- The piece joins the feet of two lift pillars to the nut of the screw that raises them.
- Datum: the screw's axis.
- Pillars: 40 mm in diameter, at 150 mm to each side. Each foot has a central M12 thread 25 mm deep, and a 5 mm dowel hole 14 mm off centre that sets the pillar's angle.
- Nut: body 32 mm in diameter, standing 28 mm above a 62 mm flange that pushes from below. The flange has four 6.6 mm holes on a 48 mm circle.
- Peak lifting force: 3,000 N.
- Two inductive switches, with 3 mm range on any metal, look at the piece's long side. Their faces are 46.2 mm from the axis, and nothing may touch them.
- On the other side, boxes begin 69 mm from the axis.
- Dry, inside a cart. 30 a year.

Both pillars and the screw must stay parallel or the lift binds, so their seats decide the process. The yoke is milled from 6061-T6 in two set-ups, with the pillar recesses and nut bore cut in one.

It measures 90 × 380 × 25 mm. At 90 mm wide, its side passes the switches with a 1.2 mm gap, well inside their range.

As a beam, 3,000 N bends it with 1,500 × 150 = 225 N m at the middle. The nut's bore leaves 58 mm of width there, and the stress is about 37 MPa.

Each pillar stands in a recess 40 mm wide and 3.5 mm deep, with a 5 mm dowel hole in its floor. An M12 screw comes from below; its head sinks into a counterbore 12.5 mm deep, leaving 9 mm of metal under it. The dowel hole clears that counterbore by 1.5 mm. Four M6 threads hold the nut's flange, which pushes straight against the underside.

The part in build123d (millimetres):

```python
"""Yoke."""

from functools import cache
from build123d import *

class Sizes:
    """A named group of sizes."""

    def __init__(self, **sizes):
        self.__dict__.update(sizes)


CLEARANCE = {2.5: 2.9, 3: 3.4, 4: 4.5, 5: 5.5, 6: 6.6, 8: 9, 10: 11, 12: 13.5}
COUNTERBORE = {3: 6, 4: 8, 5: 9.5, 6: 11, 8: 15, 10: 18, 12: 20}
PILLAR = Sizes(d=40, y=150, recess=3.5, screw=12, seat=12.5, socket=8, top_pcd=26, top_seat=8.5, pin=(5, 16), pin_x=14,
               bush=60, bush_length=154, top_bush_length=80, bush_flange=(96, 13), bush_pcd=78, buffer=10)
YOKE = Sizes(size=(90, 380, 25), top=349)
LEAD_SCREW = Sizes(d=20, lead=4, nut=32, flange=(62, 12), pcd=48)
CUT = Mode.SUBTRACT


def facing(origin, z=(0, 0, 1), x=None):
    """A place at origin whose z, and x if given, point as told."""
    return (Plane(origin, x_dir=x, z_dir=z) if x else Plane(origin, z_dir=z)).location


def bolt_circle(pcd, count, z, first=0.0, down=False):
    """Places on a circle about z; their own z points up, or down."""
    return [Rot(0, 0, first + 360 * k / count) * Pos(pcd / 2, 0, z) * Rot(180 * down, 0, 0) for k in range(count)]


def half_section(points):
    """The face of (diameter, z) points, to be revolved about z."""
    return Face(Wire.make_polygon([(d / 2, 0, z) for d, z in points]))


def spun(points):
    return Solid.revolve(half_section(points), 360, Axis.Z)


def sink(places, points):
    """Cuts a round hole of (diameter, z) points at each place."""
    tool = spun([(0, points[0][1]), *points, (0, points[-1][1])])
    add([place * tool for place in places], mode=CUT)


def drill(places, d, depth, above=0.0):
    sink(places, [(d, above), (d, -depth)])


def counterbore(places, m, depth, above):
    """Screw holes whose places are the faces under the heads."""
    sink(places, [(COUNTERBORE[m], above), (COUNTERBORE[m], 0), (CLEARANCE[m], 0), (CLEARANCE[m], -depth)])


def from_top(z, spots):
    """Places at (x, y) whose own z points down."""
    return [facing((x, y, z), (0, 0, -1)) for x, y in spots]


def at_level(z, spots):
    return [Pos(x, y, z) for x, y in spots]


PILLAR_SPOTS = [(0, -PILLAR.y), (0, PILLAR.y)]


def rounded_plate(size, radius):
    with BuildSketch() as outline:
        RectangleRounded(size[0], size[1], radius)
    extrude(outline.sketch, size[2])


def pillar_pins(z, spots=PILLAR_SPOTS):
    return [Pos(x - PILLAR.pin_x, y, z) for x, y in spots]


@cache
def make_yoke():
    thick = YOKE.size[2]
    with BuildPart() as yoke:
        rounded_plate(YOKE.size, 15)
        drill(at_level(thick, PILLAR_SPOTS), PILLAR.d, PILLAR.recess)
        drill(pillar_pins(thick - PILLAR.recess), PILLAR.pin[0], PILLAR.pin[1] / 2)
        counterbore(from_top(PILLAR.seat, PILLAR_SPOTS), PILLAR.screw, thick, above=PILLAR.seat)
        drill([Pos(0, 0, thick)], LEAD_SCREW.nut, thick)
        drill(bolt_circle(LEAD_SCREW.pcd, 4, thick, 45), 6, thick)
    return yoke.part


result = make_yoke()
```
